Background: a lifter's handle arm plugs into a short steel socket and is held by two M8 screws from below. The socket's floor is too weak for their pull, and this piece has to help it.
- Socket: rectangular tube 75 mm wide and 50 high, wall 4, corner radius 6, 60 mm long.
- Screws: on the centreline, 14.5 and 40.5 mm from the socket's mouth, with 16 mm washers under their heads.
- Load: with 250 N on the crossbar, about 1.5 kN on the front screw and 4 kN on the rear one, both pulling upward into the tube.
- It sits under the socket and may not stick out beyond it in plan.
- Painted with the frame; 300 a year.

The screws pull in the middle of a floor that spans 67 mm between the side walls. The 4 mm floor alone, even taken as clamped at both sides, would see 5500 N x 67 mm / 8 = 46 N m on about 112 mm³, some 410 MPa: it would yield.

The piece is therefore a flat plate of S355, 70 x 52 x 10 mm. At 70 mm it reaches past the inner faces of the side walls, so the pull goes into them and not into the floor. Taken as simply supported, and with only its rear half under the rear screw, it carries 4000 N x 67 mm / 4 = 67 N m across the 17 mm left beside that hole, about 240 MPa, two thirds of yield.

The holes are 9 mm for M8, 26 mm apart. Being 5 mm narrower and 8 mm shorter than the socket, the plate stays within it in plan. The weld has a ledge of 6.5 mm at the rear; along the sides, where the socket's corners round away, it fills a groove that is 1.1 mm open at the plate's edge. Laser cutting makes outline and holes in one go.

The model, in FreeCAD:

```python
"""Socket doubler. Leads the pull of the arm's bolts into the socket's side walls.
The origin is 72.5 mm behind the socket's mouth, which lies toward -y; the top face, z = 10, goes against the socket"""

import FreeCAD as App
import Part
from FreeCAD import Vector

ARM_BOLT_YS, DOUBLER_W, DOUBLER_L, DOUBLER_T = (-32, -58), 70, 52, 10
CLEAR = {3: 3.2, 4: 4.5, 5: 5.5, 6: 6.6, 8: 9, 10: 11, 16: 16.25}
width = DOUBLER_W
length = DOUBLER_L
t = DOUBLER_T
hole = CLEAR[8]

y_mid = sum(ARM_BOLT_YS) / 2
plate = Part.makeBox(width, length, t, Vector(-width / 2, y_mid - length / 2, 0))
corners = [e for e in plate.Edges if e.BoundBox.ZLength > t / 2]
plate = plate.makeFillet(t / 4, corners)

holes = [Part.makeCylinder(hole / 2, t + 2, Vector(0, y, -1)) for y in ARM_BOLT_YS]
result = plate.cut(holes)
Part.show(result)
```
